Each fingertip of a prosthetic hand turns on a hub split down its middle. You have the half on the +x side. Origin on the joint axis (x) at the split, y to the back, z to the tip.

It runs on a 4.2 mm titanium trunnion that stands out from x = 5.65 to 7.35. The trunnion's tube ends in ears rounded to a radius of 5.5 mm about the joint axis, which the hub must clear as it turns 88° towards the palm. When the joint is open, the hub's back stands on two heels of that tube at z = 2.6. Two loose pins span both halves and must stay captive: 2 × 10 mm at (y, z) −3.2, 7.6 for the tendon's loop, and 1.5 × 10 mm at 3.9, 7.4 for a spring 2.8 mm across. The other half has bosses 3.7 mm across, standing 2 mm over the split at z = 13 and 18; 2.2 mm screws enter them from your side. A rubber tip slides over both halves, with a pocket 8 × 6 mm that reaches z = 21.7.

A pinch of 13 N, 38 mm from the joint, pulls the tendon with 100 N. No lubricant. 1,500 a year.

Half the tendon's pull, 50 N, comes to this half. The pin sits in a boss with 1.3 mm of wall and 2.5 mm of length: 50 / (2 × 2.5) = 10 MPa. Towards the tip the wall is only 0.8 mm, but the tendon never pulls that way. The pinch acts across the tendon's pull, so the trunnion takes √(50² + 6.5²) = 50 N and bears with 50 / (4.2 × 1.55) = 8 MPa. Glass-filled nylon carries both and runs dry on titanium, so no bush is needed.

The number justifies a mould. Every hole lies along x, the direction in which the mould opens, and the walls have 1° of draft. The bores and the spring's recess, 1.6 mm deep, are straight, and short enough to leave the mould so.

The pin holes are stepped: full size to x = 5.1, then 1 mm. With the halves closed, the pins cannot leave. The trunnion's bore is 4.4 mm in a cheek about 1.7 mm thick.

Towards the tip, the half ends in a tang 4 mm thick and 6 mm deep that fills the rubber's pocket to z = 21. Recesses of 3.85 mm take the other half's bosses and align the two.

The model, in build123d:

```python
"""Hub outer half."""

import math
from bisect import bisect
from functools import cache
from build123d import *

PX = (1, 0, 0)
MX = (-1, 0, 0)
PY = (0, 1, 0)


def polar(r, angle, centre=(0, 0)):
    return centre[0] + r * math.cos(math.radians(angle)), centre[1] + r * math.sin(math.radians(angle))


TRUNNION_D = 4.2
HUB_PIN_D = 2
HUB_PIN = 10
SPRING_PIN_D = 1.5
SPRING_PIN = 10
HUB_END, HUB_CHEEK_R, HUB_INSIDE, HUB_ROOM_R, HUB_WINDOW, HUB_DRAFT = 9.5, 5.7, 5.8, 5.8, 4.5, 1
HUB_ROWS = [(-7, -7.2, 7.2, -8, 8, 5), (-1, -7.5, 7.5, -7.4, 7.4, 5), (4, -7.4, 7.4, -6.9, 6.9, 4.2), (10.5, -6.5, 6.5, -6.2, 6.2, 2.8)]
HUB_TANG, HUB_TANG_END, HUB_TANG_X, TIP_SCREWS = (-3.1, 2.9), 21, 4, (13, 18)
HUB_BOSS = (3.7, 2)  # the inner half's screw bosses reach into the outer half
TENDON_PIN, SPRING_PIN_AT, HUB_WINDOW_BACK, HUB_WINDOW_TOP, TRUNNION_PLAY = (-3.2, 7.6), (3.9, 7.4), -1.6, 8.8, 0.2
PIN_BOSS, PIN_PLAY, PIN_PEEP, LOOP_WAY = (4.6, 2.6), (0.05, 0.1), 1, 1.9  # the boss's diameter and the x of its face; play across and at each end; the step's bore; room round the pin for the tendon
DIMPLES = [(TENDON_PIN, 3, 6.45), (SPRING_PIN_AT, 2.4, 6.1)]  # round the ends of the two pins: place, diameter, x of the floor
HUB_HEEL = 2.6  # here the hub's back stands on two heels of the tube when the joint is open
SPRING_D = 2.8


def outline(points):
    """A face through corners (u, v), or (u, v, radius) where they are rounded."""
    if sum(a[0] * b[1] - b[0] * a[1] for a, b in zip(points, [*points[1:], points[0]])) < 0:
        points = points[::-1]
    face = Face(Wire.make_polygon([(p[0], p[1], 0) for p in points]))
    for p in points:
        if len(p) > 2:
            face = face.fillet_2d(p[2], [min(face.vertices(), key=lambda v: math.dist((v.X, v.Y), p[:2]))])
    return face


def oblong(u0, u1, v0, v1, r=0):
    return outline([(u, v, r) if r else (u, v) for u, v in ((u0, v0), (u1, v0), (u1, v1), (u0, v1))])


def box(x0, x1, y0, y1, z0, z1):
    return Solid.make_box(x1 - x0, y1 - y0, z1 - z0, Plane((x0, y0, z0)))


def rod(d, at, way, length):
    return Solid.make_cylinder(d / 2, length, Plane(at, z_dir=way))


def section(z, x0, x1, y0, y1, back, front, mid):
    """A rounded outline at height z; back and front say how full its halves are: 2 an ellipse, 6 nearly square."""
    points = []
    for k in range(32):
        c, s = polar(1, 360 * k / 32 - 50)
        n, high = (back, y1 - mid) if s > 0 else (front, mid - y0)
        r = (abs(c) ** n + abs(s) ** n) ** (-1 / n)
        points.append(Vector((x0 + x1) / 2 + (x1 - x0) / 2 * r * c, mid + high * r * s, z))
    return Wire([Edge.make_spline(points, periodic=True, parameters=list(range(33)))])


def body(rows, wall=0.0, count=14):
    """A smooth solid through rows (z, x0, x1, y0, y1, fullness, widest line), or the room inside its wall."""
    rows = [(*r[:5], *(r[5] if isinstance(r[5], tuple) else (r[5], r[5])), r[6] if len(r) > 6 else (r[3] + r[4]) / 2) for r in rows]
    rows = [(r[0], r[1] + wall, r[2] - wall, r[3] + wall, r[4] - wall, *r[5:]) for r in rows]
    steps = [math.hypot(b[0] - a[0], max(abs(v - u) for u, v in zip(a[1:5], b[1:5]))) for a, b in zip(rows, rows[1:])]
    rates = [[(v - u) / h for u, v in zip(a, b)] for a, b, h in zip(rows, rows[1:], steps)]
    slopes = [rates[0], *([2 * p * q / (p + q) if p * q > 0 else 0 for p, q in zip(a, b)] for a, b in zip(rates, rates[1:])), rates[-1]]
    starts, wires = [sum(steps[:k]) for k in range(len(steps))], []
    for i in range(count):
        s = i * sum(steps) / (count - 1)
        k = bisect(starts, s) - 1
        t, h = (s - starts[k]) / steps[k], steps[k]
        wires.append(section(*((1 + 2 * t) * (1 - t) ** 2 * a + t * (1 - t) ** 2 * h * p + t * t * (3 - 2 * t) * b + t * t * (t - 1) * h * q
                               for a, b, p, q in zip(rows[k], rows[k + 1], slopes[k], slopes[k + 1]))))
    return Solid.make_loft(wires)


def drafted(face, side, depth):
    """A face in y, z drawn from the hub's middle plane to that side, with draft."""
    plane = Plane.YZ if side > 0 else Plane(origin=(0, 0, 0), x_dir=PY, z_dir=MX)
    return Solid.extrude_taper(plane * (face if side > 0 else face.mirror(Plane.XZ)), Vector(side * depth, 0, 0), HUB_DRAFT, flip_inner=False)


@cache
def hub_outside(side):
    flanks = outline([(-HUB_CHEEK_R, -HUB_CHEEK_R, HUB_CHEEK_R - 0.1), (HUB_CHEEK_R, -HUB_CHEEK_R, HUB_CHEEK_R - 0.1), (7.2, HUB_END), (-7.2, HUB_END)])
    with BuildPart() as part:
        add(drafted(flanks, side, 9))
        add(body(HUB_ROWS, count=6), mode=Mode.INTERSECT)
        add([Solid.make_cone(d / 2, d / 2 + 0.8, 2, Plane((side * x, *at), z_dir=(side, 0, 0))) for at, d, x in DIMPLES], mode=Mode.SUBTRACT)
        add(drafted(outline([(HUB_TANG[0], HUB_END - 1), (HUB_TANG[1], HUB_END - 1), (HUB_TANG[1] - 0.2, HUB_TANG_END, 1.5), (HUB_TANG[0] + 0.2, HUB_TANG_END, 1.5)]), side, HUB_TANG_X))
    return part.part


@cache
def hub_room(side):
    wide = outline([(-12, -12), (12, -12), (12, HUB_HEEL), (HUB_ROOM_R - 0.5, HUB_HEEL), (HUB_ROOM_R - 2.2, HUB_ROOM_R - 0.3, 2), (0, HUB_ROOM_R + 0.2, 4), (-3, 5.5), (-12, 5.5)])
    window = outline([(-12, 0), (HUB_WINDOW_BACK, 0), (HUB_WINDOW_BACK, HUB_WINDOW_TOP, 0.8), (-4.6, HUB_WINDOW_TOP), (-4.6, 12), (-12, 12)])
    with BuildPart() as part:
        add([drafted(wide, side, HUB_INSIDE), drafted(window, side, HUB_WINDOW)])
        add(Solid.make_cone(PIN_BOSS[0] / 2, PIN_BOSS[0] / 2 + 0.1, 5, Plane((side * PIN_BOSS[1], *TENDON_PIN), z_dir=(side, 0, 0))), mode=Mode.SUBTRACT)
        add(drafted(oblong(-12, TENDON_PIN[0] + LOOP_WAY, TENDON_PIN[1] - LOOP_WAY, TENDON_PIN[1] + LOOP_WAY + 0.1, 1), side, PIN_BOSS[1]))
        add(box(*sorted((0, side * (SPRING_D / 2 + 0.2))), SPRING_PIN_AT[0] - 1.2, 12, 0, HUB_END + 0.3))
        add(rod(TRUNNION_D + TRUNNION_PLAY, (0, 0, 0), (side, 0, 0), 9))
        for at, d, length in ((TENDON_PIN, HUB_PIN_D, HUB_PIN), (SPRING_PIN_AT, SPRING_PIN_D, SPRING_PIN)):
            add([rod(d + PIN_PLAY[0], (0, *at), (side, 0, 0), length / 2 + PIN_PLAY[1]), rod(PIN_PEEP, (0, *at), (side, 0, 0), 9)])
        add([rod(2.3 if side > 0 else 1.7, (0, 0, z), (side, 0, 0), HUB_TANG_X + 0.1) for z in TIP_SCREWS])
        if side > 0:
            add([rod(HUB_BOSS[0] + 0.15, (0, 0, z), PX, HUB_BOSS[1] + 0.05) for z in TIP_SCREWS])
    return part.part


def hub_bosses():
    return [rod(HUB_BOSS[0], (0, 0, z), PX, HUB_BOSS[1]) - rod(1.7, (0, 0, z), PX, HUB_BOSS[1]) for z in TIP_SCREWS]


side = 1

with BuildPart() as part:
    add(hub_outside(side))
    add(hub_room(side), mode=Mode.SUBTRACT)
    if side < 0:
        add(hub_bosses())

result = part.part
```
